Two discs in a wooden combination lock must turn freely while the dial's spindle in front of them turns too, so they ride on a separate, fixed axle made of two crossed strips, and this is one of the two. Starting at the rear face of the plate that holds it, the axle passes through that 4 mm plate and then three 4 mm bushes, all with slots of 9.9 x 4 mm, and the turning spindle ends 20.5 mm from the same face. Behind that face there are 3.5 mm of room, up to a fixed frame. The other strip is 4 mm thick and slotted from its tip to 8.75 mm; the parts are pressed together by hand, and 20,000 of each strip are needed a year.

The strip has to hold four pressed pieces in line and stay clear of the spindle. It is laser-cut from 4 mm birch plywood, 10 mm wide, so it grips by 0.1 mm in each 9.9 mm slot.

Plate and bushes make a stack of 16 mm. The strip runs 17.5 mm, which leaves 1.5 mm of tip, with rounded corners, to start each bush by hand. The spindle's end is still 3 mm away.

A head 14 mm wide and 3.5 mm high lies against the plate's rear face and just fills the room in front of the frame. It sets the depth and takes the push when the bushes go on from the other side.

The slot for the second strip is 4 mm wide and runs from the head to 8.75 mm, half the length, so both strips keep the same amount of solid wood.

CAD program (CadQuery, mm):

```python
"""Axle blade."""

import cadquery as cq

T = 4  # birch plywood, sanded and sorted to 3.8 to 4; joints grip on cut sizes, never on the thickness
ARM = 5
PILOT = 1.5
SHAFT_HEAD = ((7, -3.5), (7, 0))
HEAD_RADIUS = 3

AXLE_BUSHES = 3
length = (AXLE_BUSHES + 1) * T + PILOT
tip = 1

right = [*SHAFT_HEAD, (ARM, 0), (ARM, length)]
left = [(-x, y) for x, y in reversed(right)]

blade = (
    cq.Workplane("XY")
    .polyline(right + left)
    .close()
    .extrude(T)
    .edges("|Z").edges("<Y").fillet(HEAD_RADIUS)
    .edges("|Z").edges(">Y").fillet(tip)
)

slot = cq.Workplane("XY").center(0, -length / 2).rect(T, 2 * length).extrude(T)

result = blade.cut(slot)
```
